- Stiffens a cabinet's 2 mm side sheet where the door hangs.
- Datum: the hinge line and the floor. The sheet's inner face is flat from 119 to 755 mm.
- Two weld-on hinges sit on the outside of the sheet, on the hinge line, at 220 and 645 mm.
- The door opening begins 29 mm beside the hinge line and runs from 165 to 712 mm high. It must stay free for hands and devices.
- Load: the door weighs about 5 kg and is 592 mm wide; it begins 9 mm beside the hinge line. Someone may pull down with 200 N on its free edge when it stands open.
- Inside the cabinet, dry.
- 40 a year.

A pull of 200 N at 601 mm from the hinge line and the door's own weight make a couple of 135 N m, or about 320 N at each hinge, 425 mm apart. The strip of sheet between hinge line and opening is only 29 mm wide and would bend visibly. A post behind it takes the load and spreads it up and down.

A 20 x 20 x 2 mm S235 tube is enough. Held at its ends, it sees 237 N x 90 mm = 21 N m at the upper hinge, about 30 MPa. Centred on the hinge line, it leaves 19 mm to the edge of the opening.

It is sawn to 570 mm and stands from 165 to 735 mm. That starts level with the opening, reaches at least 55 mm past the middle of both hinges, and ends on the flat part of the sheet. It needs no holes: it is welded to the sheet and powder coated with it.

CAD program (OpenSCAD, mm):

```openscad
// Door jamb. z = 0 is its lower end, 165 mm above the floor; the Z axis is the tube's middle, straight behind the hinge line.

$fn = 96;

JAMB = 20;
JAMB_WALL = 2;
JAMB_Z0 = 165;
JAMB_Z1 = 735;

eps = 0.01;

module rounded_rectangle(w, h, r) {
    offset(r = r)
        square([w - 2 * r, h - 2 * r], center = true);
}

// Welded rectangular tube along Z from 0, EN 10219.
module box_tube(w, h, wall, length) {
    difference() {
        linear_extrude(height = length)
            rounded_rectangle(w, h, 2 * wall);
        translate([0, 0, -eps])
            linear_extrude(height = length + 2 * eps)
                rounded_rectangle(w - 2 * wall, h - 2 * wall, wall);
    }
}

box_tube(JAMB, JAMB, JAMB_WALL, JAMB_Z1 - JAMB_Z0);
```
